- Bottom side member of a welded floor-standing machine frame, 1,200 deep outside; 80 a year, left and right.
- Meets the front and rear sills at square corners. These are 60 high and 40 wide, and all top and outer faces are flush.
- A 40 square post stands on each corner.
- Left side, measured from the rear end: a removable panel is held by M6 screws at 320 and 800, 18 in from the outer face. They go down through the top, with nuts beneath that a hand must reach from inside the frame. Allow 1.5 of scatter each way.
- Two rack uprights, 45 wide, stand on the left sill at 908 and 1,088. A cross member, open toward the rear, butts against its inner side at 782 to 822. Load there: 400 N at most, taken anywhere along the length.
- The feet are on the other sills. Indoor use.

The nuts decide the section. A closed tube would hide them, so I use channel, 60 x 40 x 5 in S235, with its web outside and its open side toward the middle of the frame. Both ends are sawn at 45 degrees, which brings the flanges together at the corners and leaves no open end.

Strength is no issue: 400 N at mid-length gives 120 N m, and over a section modulus of 11.8 cm³ that is 10 MPa.

The two panel holes are 9 across for M6 screws, which gives the 1.5 each way that a welded frame needs. They go through the top flange only. The right side has no panel, but it gets the same holes, so that one piece serves both sides and nobody can weld in the wrong one.

The model, in OpenSCAD:

```openscad
// Side sill.

$fn = 96;

eps = 0.01;
DEPTH = 1200;
TUBE = 40;
SILL_H = 60;
SILL_WALL = 5;
PANEL_SCREW_IN = 18;
SIDE_SCREWS = [320, 800];

module channel(length) {
    difference() {
        cube([length, TUBE, SILL_H]);
        translate([-eps, SILL_WALL, SILL_WALL])
            cube([length + 2 * eps, TUBE - SILL_WALL + eps, SILL_H - 2 * SILL_WALL]);
    }
}

// The waste beyond the 45 degree cuts at both ends.
module mitre(length) {
    translate([0, 0, -eps])
        linear_extrude(SILL_H + 2 * eps) {
            polygon([[-eps, -eps], [2 * TUBE, 2 * TUBE], [-eps, 2 * TUBE]]);
            polygon([[length + eps, -eps], [length + eps, 2 * TUBE], [length - 2 * TUBE, 2 * TUBE]]);
        }
}

difference() {
    channel(DEPTH);
    mitre(DEPTH);
    for (x = SIDE_SCREWS)
        translate([x, PANEL_SCREW_IN, SILL_H - SILL_WALL - eps])
            cylinder(d = 9, h = SILL_WALL + 2 * eps);  // wide enough for the welded frame's scatter
}
```
